In the thrust block of a ball screw stage, two bearings sit in a 32.01 seat against a shoulder, and this piece must clamp their outer rings there. Depths are from the block's open face. An M34 × 1 thread runs to depth 5, and the first bearing's face lies nominally at 4.5, varying a little with the bearings' widths. Its outer ring is 32 outside and 26 inside. The 20 mm screw turns through the middle. Thrust reaches 3,400 N toward the open face, and nothing may stand proud of that face by design, because the ball nut's screw heads can strike the block around it. It is fitted and removed from the open side, indoors; the yearly need is 500.

A threaded ring can follow the bearings' real widths, where a bolted cap would need a shim. It is 4.5 mm thick, so it lies flush when the bearings are nominal.

Only the outer rings may be touched. A 1 mm nose, 31.6 mm outside and 27.8 mm inside, bears on them, stays clear of the seals and inner rings, and passes freely inside the block's thread. Its 177 mm² carry 3,400 N at 19 MPa. The bore leaves 3.9 mm all round the turning screw.

That leaves 3.5 mm for the M34 × 1 thread, including its end chamfers. I use zinc-plated C45 for so short a thread. Nose, thread and bore are turned in one chucking, so that the pressing face is square to the thread. With no room for a hexagon, four slots, 4 wide and 1.5 deep, take a castle socket from the open side.

The model, in build123d:

```python
"""Bearing cover. A ring with an M34 x 1 thread. Its slotted face is z = 0; the nose below presses the outer rings against the block's shoulder."""

from build123d import *

COVER_M = 34
LEAD_IN = 0.5  # chamfer at each end of the thread
SHOULDER_D = 27.8
COVER_T, COVER_NOSE_D, COVER_NOSE_L = 4.5, 31.6, 1  # a threaded ring: it seats on the outer rings alone, whatever their widths
COVER_SLOTS, COVER_SLOT_W, COVER_SLOT_DEPTH = 4, 4, 1.5  # for a castle socket
UNDER_FACE = (Align.CENTER, Align.CENTER, Align.MAX)


def turned(profile):
    """A body of revolution about Z from (radius, z) corners."""
    with BuildPart() as body:
        with BuildSketch(Plane.XZ):
            Polygon(*profile, align=None)
        revolve(axis=Axis.Z)
    return body.part


bore, nose, crest, neck = SHOULDER_D / 2, COVER_NOSE_D / 2, COVER_M / 2, COVER_NOSE_L - COVER_T
with BuildPart() as cover:
    add(turned([(bore, 0), (bore, -COVER_T), (nose, -COVER_T), (nose, neck), (crest - LEAD_IN, neck),
                (crest, neck + LEAD_IN), (crest, -LEAD_IN), (crest - LEAD_IN, 0)]))
    with PolarLocations(crest, COVER_SLOTS):
        Box(crest, COVER_SLOT_W, COVER_SLOT_DEPTH, align=UNDER_FACE, mode=Mode.SUBTRACT)

result = cover.part
```
